A plastic turntable with 16 beakers is driven by a steel spindle, and this part joins the two. Heights are from the spindle's shoulder.

1. Spindle: 19.96 mm diameter above a shoulder of 25 mm. It has a flat 6 mm high, centred at 10 mm, lying 9 mm from the axis.
2. The turntable's ribs rest at height 5 mm. Six M4 screws come down through them on a 106 mm circle and reach to height 0.
3. The turntable is hollow over the middle, with room for a hub of 50 mm diameter up to 18 mm high.
4. The part sits in an opening of the housing from height 0 to 3 mm. The nearest edges are 64 mm from the axis.
5. Drive torque is 1.3 N m at most. Beakers on one side add a tilting moment of 2.1 N m.
6. It must come off for service with the spindle in place. Spills are possible.
7. Quantity: 600 a year.

The joint needs a wide, true face for the ribs and a firm grip on the spindle. Both come from one turned piece of 6061 aluminium, with bore and faces square to each other.

The disc is 120 mm across, which leaves 4 mm to the housing's edge and 7 mm outside the screw circle. It is 5 mm thick, as the ribs' height asks, and that gives each M4 thread seven turns.

A hub of 36 mm diameter brings the 20 mm bore to a length of 16 mm. The radial M4 set screw stands at 10 mm height, above the disc, so a key reaches it from the side once the turntable is off. It bears on the flat: 1.3 N m at 9 mm is 144 N, which an M4 screw holds easily. The bore's lower chamfer of 0.6 mm clears the corner at the shoulder.

The part in CadQuery (millimetres):

```python
"""Table flange. The turntable's ribs lie on it."""

import cadquery as cq

BEARING = (20, 27, 42, 12)  # 6004: bore, inner ring, outside, width
SPINDLE_SHOULDER = 98
PULLEY_Z = 74
PULLEY_SCREW = 16
SPINDLE_FLATS = [(PULLEY_Z + PULLEY_SCREW, 11.5), (SPINDLE_SHOULDER + 10, 9)]  # height, distance from the axis
FLANGE_D, FLANGE_HUB, FLANGE_H, FLANGE_T, FLANGE_PCD = 120, 36, 16, 5, 106


def flange_profiles():
    hub, r, bore = FLANGE_HUB / 2, FLANGE_D / 2, BEARING[0] / 2
    outside = [(r - 0.5, 0), (r, 0.5), (r, FLANGE_T - 0.5), (r - 0.5, FLANGE_T), (hub, FLANGE_T), (hub, FLANGE_H - 0.5), (hub - 0.5, FLANGE_H)]
    return outside, [(bore + 0.6, 0), (bore, 0.6), (bore, FLANGE_H - 0.5), (bore + 0.5, FLANGE_H)]


outside, inside = flange_profiles()
flange = cq.Workplane("XZ").polyline(outside + inside[::-1]).close().revolve(360, (0, 0), (0, 1))

table_screws = cq.Workplane("XY").polarArray(FLANGE_PCD / 2, 30, 360, 6).circle(2).extrude(FLANGE_T)
spindle_screw = (
    cq.Workplane("YZ")
    .center(0, SPINDLE_FLATS[1][0] - SPINDLE_SHOULDER)
    .circle(2)
    .extrude(FLANGE_HUB)
)

result = flange.cut(table_screws).cut(spindle_screw)
```
